A turntable must turn a little more than a full turn and then stop, so a 6 mm pin on its wheel pushes this pivoted part first onto a limit switch and then against a fixed pin, equally in both directions. With the 8 mm pivot as origin, the wheel's axis lies at (0, −62) and its pin runs on a 38 mm radius; fixed 6 mm pins stand at (±10.6, −9.6), and the switches' plungers point toward the pivot with their tips at (±7.7, 5.3), open after 0.5 mm and bottom at 1 mm; the switches have 0.17 mm of play each way on their screws. It works in grease in a gap 6 mm high, has to bear 45 N m on the wheel, and is needed 60 times a year.

The part is a T: a finger toward the wheel, and two short arms under the switches. The finger's end reaches 30 mm from the pivot. The wheel's pin comes as near as 24 mm, so it always catches the finger.

At the stop the finger leans 23 deg. There, 45 N m acts as 1,350 N at 23.7 mm from the pivot, and the fixed pin holds at 13 mm. The finger bends with 1,350 × 10.7 = 14.4 N m. A section 6 wide and 5.8 thick sees 414 MPa. Mild steel would bend, so it is 42CrMo4, milled and hardened.

The arms' rounded ends are centred 8.3 mm out and meet a plunger at 16 deg if its switch sits as drawn. At 23 deg they would then have pushed it 0.95 mm, past its switching point but only 0.05 mm short of its end. That is less than the switch's play on its screws. A plunger that bottoms before the finger meets the fixed pin takes 1,350 × 23.7 / 7.7 = 4.2 kN, which breaks the switch. So each switch is set when it is fitted: hold the finger against the fixed pin on that side, lay a 0.1 mm feeler between arm and plunger, slide the switch toward the arm until the plunger bottoms, tighten the screws and draw the feeler out. At the stop the plunger is then 0.1 mm short of its end and 0.4 mm past its switching point. This takes the switch only 0.05 mm from its drawn place, which its play allows, and it opens about 0.3 deg later on the wheel than drawn. Arms 0.5 mm shorter would push the plunger 0.75 mm and spare the setting, but the play would leave only 0.08 mm at either end for all other errors.

The hub is 13 mm across, with an 8.1 mm hole. The thickness leaves 0.2 mm in the gap.

The model, in build123d:

```python
"""Stop dog. The wheel's pin swings it onto a limit switch, which opens 3.6 degrees past that end of the working range, and onto a stop pin at 5.7; hardened, it bears the stalled motor."""

import math
from build123d import *

DOG_T = 5.8
DOG_BAR = 6
DOG_HUB = 13
DOG_FINGER = 27
DOG_ARM = 8.3  # each switch is set to the stopped dog, with a 0.1 feeler between arm and plunger
DOG_PLAY = 0.1
PIVOT_D = 8
DOWN = (Align.CENTER, Align.CENTER, Align.MAX)


def hole(d, depth):
    Cylinder(d / 2, depth, align=DOWN, mode=Mode.SUBTRACT)


def dog_outline():
    with BuildSketch() as flat:
        Circle(DOG_HUB / 2)
        SlotCenterToCenter(2 * DOG_ARM, DOG_BAR)
        with Locations((0, -DOG_FINGER / 2)):
            SlotCenterToCenter(DOG_FINGER, DOG_BAR, rotation=90)
        fillet([v for v in flat.vertices() if abs(math.hypot(v.X, v.Y) - DOG_HUB / 2) < 1e-4 and min(abs(v.X), abs(v.Y)) > 1], 1.6)
    return flat.sketch


with BuildPart() as dog:
    extrude(dog_outline(), amount=DOG_T)
    with Locations((0, 0, DOG_T)):
        hole(PIVOT_D + DOG_PLAY, DOG_T)

result = dog.part
```
